Behind an opening in a housing's rear wall sit a rotary air actuator and its moving belts. The opening has to be shut in use, yet the air throttles are set with the air on.

Positions are from the actuator's axis, in mm:

- Opening: six-sided, with corners at (±88, -52), (±88, -9) and (±17, 86), rounded to 10.
- M5 threads in the wall at (±94.5, -26) and (0, 92.5).
- Throttle screws behind the wall at (±19, 19), turned with a slim screwdriver.
- The wall ends 67.6 below the axis. Bearing flanges of 110 diameter sit at (±134, 77).
- It bears no load beyond a hand's touch.
- No metal; taken off for service. Two on each stand, 40 a year.

Nothing loads this cover, so 2 mm PVC sheet is enough, milled in one set-up with its holes.

The outline follows the opening and laps it by 13 mm all round. That puts the three screws in the middle of the lap, with 6.5 mm from their centres to each edge. The bottom edge then lies 65 mm below the axis, just inside the wall's end, and the sloping sides stay clear of the bearing flanges. The sheet lies flat on the wall and needs no rebate.

Two 9 mm holes at (±19, 19) let a screwdriver reach the throttles while the belts stay covered. The three screw holes are 5.5 mm, which leaves room for the scatter of the wall's threads. The shape is symmetrical left to right, so one part fits both housings and either face may show.

The part in build123d (millimetres):

```python
"""Hatch. Shuts the drive's opening in a rear wall. The throttles are set through its two holes, with the air on and the belts covered."""

from build123d import *

SHEET = 2  # thickness; the hatch is of white sheet
CELL_R = 8  # corners of the actuator plate
CLEAR = {4: 4.5, 5: 5.5, 6: 6.6, 8: 9, 14: 14.5}
Z = Vector(0, 0, 1)
KEY_HOLE = 9
POST_X, POST_LOW, POST_HIGH = 70, -26, 68  # about the actuator's axis, all outside the belts' loops
MOUNT_RIM = 16
MOUNT_FOOT = -50
HATCH_GAP, HATCH_LAP = 2, 13  # the drive goes in through a hatch in the rear wall, which lets a straight driver at all its screws
HATCH_SCREW_OUT = MOUNT_RIM + HATCH_GAP + HATCH_LAP / 2
HATCH_SCREWS = [(POST_X + HATCH_SCREW_OUT, POST_LOW), (-POST_X - HATCH_SCREW_OUT, POST_LOW), (0, POST_HIGH + HATCH_SCREW_OUT)]
PORTS = [(19, 19), (-19, 19)]


def mount_outline(spare=0):
    """The actuator plate's outline about the actuator's axis, larger all round by spare."""
    right = [(POST_X + MOUNT_RIM, MOUNT_FOOT), (POST_X + MOUNT_RIM, POST_LOW + MOUNT_RIM), (MOUNT_RIM, POST_HIGH + MOUNT_RIM)]
    with BuildSketch() as outline:
        Polygon(*right, *[(-x, y) for x, y in right[::-1]], align=None)
        fillet(outline.vertices(), CELL_R)
        if spare:
            offset(amount=spare)
    return outline.sketch


with BuildPart() as hatch:
    extrude(mount_outline(HATCH_GAP + HATCH_LAP), amount=SHEET, dir=Z)
    with Locations(*HATCH_SCREWS):
        Hole(CLEAR[5] / 2)
    with Locations(*PORTS):
        Hole(KEY_HOLE / 2)

result = hatch.part
```
